Datum: pivot axis, magazine level; mm.

- Pushes No. 10 staples (9.4 wide, crowns 1.4 up) against nose tabs 46.4 ahead, and must clamp the last 0.5 wire.
- Channel: 9.6 wide, floor 3.4 down, corner radius 0.3.
- Guide rod: 1.2, axis 1.7 down, on the centre line. Its front tab is 3.2 wide, 45.1 to 44.5 ahead, up to 0.1 above the pivot.
- Feed spring: 2.5 outside, loop 2.06 inside, pulls forward at 2.7 up with 0.3 to 1.5 N.
- A 1.2 cross bar, 44 ahead and 2.7 up when shut, draws the part back up to 29.7 and must be kept from rising, save over the last 1.1, where horns on the magazine's walls lift it 0.7. Its legs are 6.0 apart.
- Behind: the 2 mm pivot pin, and two posts 3.1 to 3.9 off centre, from 13 ahead, reaching 0.8 below the pivot.
- On an empty stroke a blade descends, rear face 45.8 ahead, and must push the part back.
- Cover underside 4.4 up. No oil; 200,000 a year.

Acetal slides dry on steel, and at this volume a two-plate mould gives every hook and groove in one shot. Walls are near 1 mm with 0.5° of draft.

- **Head:** 9.4 wide. Two 1 mm cheeks bear on the staples' legs, and the open space between them swallows the rod's tab. The face stops 0.2 from the nose tabs, less than one wire.
- **Ramp:** 0.8 x 1.4 at the top front edge, so that the blade wedges the part back.
- **Tail:** a trough whose sole runs 0.1 under the rod, which keeps it down. It meets the pivot pin after 29.9 of travel.
- **Claws:** their faces lean 25° forward over the cross bar and hold it down.
- **Rear corners:** cut away below 0.4 under the pivot, to pass 0.4 over the posts.
- **Spring post:** on a bridge that clears the pivot pin by 0.15, with a lip to keep the loop on.

CAD program (CadQuery, mm):

```python
"""Pusher. Its two cheeks bear on the staples' legs; its tail is a trough under the guide rod, which keeps it down.

The part's x = 0 is its face, 46.2 ahead of the pivot when foremost, and x runs rearward; z = 0 is the pivot's height.
NOSE, CROSS_X and PUSHER_X are measured from the pivot.
"""

import cadquery as cq
from math import cos, radians, tan

STAPLE_H = 4.8  # leg of a No. 10 staple
PIN_D = 2
MAG_T = 0.6
MAG_R = 0.3
MAG_IN = 4.8
MAG_BOTTOM = -4
MAG_TOP = 2.1
NOSE = -47
MAG_OUT, FLOOR, MAG_EDGE = MAG_IN + MAG_T, MAG_BOTTOM + MAG_T, MAG_BOTTOM + MAG_T + MAG_R
CROWN = FLOOR + STAPLE_H
CROSS_X = -44
CROSS_D = 1.2
CROSS_Z = MAG_TOP + CROSS_D / 2
ROD_D = 1.2
ROD_Z = -1.7
PUSHER_X = NOSE + MAG_T + 0.2  # nearer to the nose than one staple is thick, so that the last is clamped too
PUSHER_L, PUSHER_W, PUSHER_HEAD, PUSHER_WALL, PUSHER_R, GROOVE, DRAFT = 15.3, 9.4, 4.8, 1, 0.3, 1.4, 0.5
PUSHER_LOW, SOLE_FRONT, SOLE_TOP, RIB_TOP = FLOOR + 0.05, 2.1, ROD_Z - ROD_D / 2 - 0.1, -1.15
RAMP_L, RAMP_H = 0.8, 1.4  # on an empty stroke the blade wedges the pusher back by this ramp
STEP_X, STEP_Y, STEP_Z = 2.7, 2.7, -0.4  # the head's rear corners pass over the base plate's posts
CLAW_Y, CLAW_W, CLAW_FRONT, CLAW_TOP, CLAW_LEAN = 2.2, 0.8, 1.5, 4.2, 25  # their leaning faces keep the draw link's cross bar down, yet let it ride up the magazine's horns
CLAW_FACE = CROSS_X + CROSS_D / 2 / cos(radians(CLAW_LEAN)) - PUSHER_X
POST_REAR, POST_L, POST_W, POST_LIP, LIP_Z = 16.5, 1.2, 1, 0.6, 3.4  # open hook for the feed spring
BRIDGE_FRONT, BRIDGE_TOP, BRIDGE_LOW = 13.7, 2.2, PIN_D / 2 + 0.15  # the bridge carries that hook out over the pivot pin


def drafted(x0, x1, width, z0, z1, r=0):
    """A block from x0 to x1 that narrows by the draft from z0 to z1, where its edges are rounded by r."""
    block = (
        cq.Workplane("XY", origin=((x0 + x1) / 2, 0, z0))
        .rect(x1 - x0, width)
        .extrude(abs(z1 - z0), taper=DRAFT)
    )
    if r:
        block = block.edges("not <Z").fillet(r)
    if z1 < z0:
        block = block.rotate((0, 0, z0), (1, 0, z0), 180)
    return block


def pusher_cores():
    """What is hollowed from below: the head, its steps and the claws' mouths, the arch over the rod, and the rooms under the bridge and the post's lip."""
    inside, ribs, rear = PUSHER_W / 2 - PUSHER_WALL, GROOVE / 2 + PUSHER_WALL + 0.05, CLAW_FACE + (CROSS_Z - PUSHER_LOW) * tan(radians(DRAFT))
    tip = CLAW_FACE - (CLAW_TOP - CROSS_Z) * tan(radians(CLAW_LEAN))
    lean = (
        cq.Workplane("XZ")
        .polyline([(CLAW_FACE, CROSS_Z), (tip, CLAW_TOP), (rear, CLAW_TOP)])
        .close()
        .extrude(PUSHER_W, both=True)
    )
    mouth = drafted(-1, rear, inside - ribs, PUSHER_LOW, CLAW_TOP).cut(lean)
    pin_room = (
        drafted(PUSHER_L + PUSHER_LOW * tan(radians(DRAFT)), POST_REAR + 1, 2 * ribs + 0.5, PUSHER_LOW, BRIDGE_LOW)
        .faces(">Z").edges("<X").fillet(PIN_D / 2)
    )
    step = drafted(STEP_X, PUSHER_HEAD + 1, MAG_OUT - STEP_Y, PUSHER_LOW, STEP_Z)
    return [drafted(-1, SOLE_FRONT, 2 * inside, PUSHER_LOW, LIP_Z),
            *[mouth.translate((0, side * (inside + ribs) / 2, 0)) for side in (1, -1)],
            *[step.translate((0, side * (STEP_Y + MAG_OUT) / 2, 0)) for side in (1, -1)],
            drafted(BRIDGE_FRONT - 0.4, POST_REAR, GROOVE, PUSHER_LOW, CROWN - PUSHER_WALL, PUSHER_R),
            pin_room,
            drafted(POST_REAR - 0.05, POST_REAR + 1, GROOVE - 0.1, PUSHER_LOW, LIP_Z)]


trough_w = GROOVE + 2 * PUSHER_WALL
claw = drafted(CLAW_FRONT, CLAW_FACE + 1.3, CLAW_W, CROWN, CLAW_TOP, PUSHER_R)
part = (
    drafted(0, PUSHER_HEAD, PUSHER_W, MAG_EDGE, CROWN)
    .union(drafted(SOLE_FRONT - 0.5, POST_REAR, trough_w, PUSHER_LOW, RIB_TOP))
    .union(drafted(BRIDGE_FRONT, POST_REAR + POST_LIP, trough_w - 0.1, RIB_TOP, CROWN))
    .union(drafted(POST_REAR - POST_L - 0.15, POST_REAR + POST_LIP - 0.05, trough_w - 0.2, CROWN, BRIDGE_TOP))
    .union(drafted(POST_REAR - POST_L, POST_REAR + POST_LIP, POST_W, CROWN - 0.5, CLAW_TOP, PUSHER_R))
    .union(claw.translate((0, CLAW_Y, 0)))
    .union(claw.translate((0, -CLAW_Y, 0)))
    .cut(drafted(1, BRIDGE_FRONT - 0.1, GROOVE + 0.1, CROWN, SOLE_TOP, PUSHER_R))
)
for core in pusher_cores():
    part = part.cut(core)

ramp = (
    cq.Workplane("XZ")
    .polyline([(0, CROWN - RAMP_H), (RAMP_L, CROWN), (0, CROWN)])
    .close()
    .extrude(PUSHER_W, both=True)
)
result = part.cut(ramp)
```
